- Pivot on which the front roller's holder swivels under a floor robot. It is fixed in the holder, turns in the chassis, and pulls out with the holder for cleaning.
- Datum: the face in the holder against which the piece bears upward; z is up.
- Holder: bore from 0 to 7.6 mm, 3.96 mm across between 1.0 and 6.6 mm and wider beyond. Below the datum there is room 3 mm deep and 3.5 mm in radius, above the roller.
- Chassis: a bore from 7.6 mm up, narrowing from 4.4 to 4.06 mm at 23.8 mm. It is a closed ring up to 17.6 mm; from there on it lies between two sprung fingers.
- Above the bore the two fingers close to 3.4 mm between 24.9 and 25.2 mm, and open out again by 25.7 mm. They must hold the piece and let it go at a hand pull of 15 to 30 N.
- Free height: up to 32 mm.
- Side force at the floor, 24.4 mm below the datum: 5 N.
- Damp and grit. 50,000 a year.

A hand pull of up to 30 N must not draw the pivot out of the holder, so it has a head, 6.4 mm across and 1.4 mm thick, inside the room over the roller.

The shank is 4.0 mm: a press fit in the holder's 3.96 mm bore, and free to turn in the chassis. If it took the whole side force alone at the chassis's edge, the moment would be 5 x 32 = 160 N mm and the stress 160 / 6.3 = 25 MPa, which is low for steel.

A groove from 23.8 to 25.7 mm receives the fingers. At 3.25 mm across it leaves them 0.08 mm a side, so they hold the stem without braking its turning. The tip ends at 27.9 mm with a taper 0.5 mm deep and 0.9 mm long, which spreads the fingers on the way in.

C10C steel is headed in one blow and the groove is rolled, so no turning is needed. Zinc plating protects it from damp.

The part in CadQuery (millimetres):

```python
"""Caster stem. z = 0 is the floor; the datum, under which the head bears, is at z = CUP_ROOF = 24.4."""

import cadquery as cq

STEM_D = 4
ROLLER_R = 11
CATCH_Z = 49.5

CUP_ROOF = 2 * ROLLER_R + 2.4
STEM_HEAD, STEM_TIP, STEM_GROOVE, STEM_GROOVE_D, STEM_TOP = (6.4, 1.4), (0.5, 0.9), (CATCH_Z - 1.3, CATCH_Z + 0.6), 3.25, CATCH_Z + 2.8

r, head_r, foot = STEM_D / 2, STEM_HEAD[0] / 2, CUP_ROOF - STEM_HEAD[1]
head = [(0, foot), (head_r, foot), (head_r, CUP_ROOF), (r, CUP_ROOF)]
groove = [(r, STEM_GROOVE[0]), (STEM_GROOVE_D / 2, STEM_GROOVE[0]), (STEM_GROOVE_D / 2, STEM_GROOVE[1]), (r, STEM_GROOVE[1])]
stem = (
    cq.Workplane("XZ")
    .polyline([*head, *groove, (r, STEM_TOP - STEM_TIP[1]), (r - STEM_TIP[0], STEM_TOP), (0, STEM_TOP)])
    .close()
    .revolve(360, (0, 0, 0), (0, 1, 0))
    .faces("<Z")
    .edges()
    .fillet(0.4)
)

result = stem
```
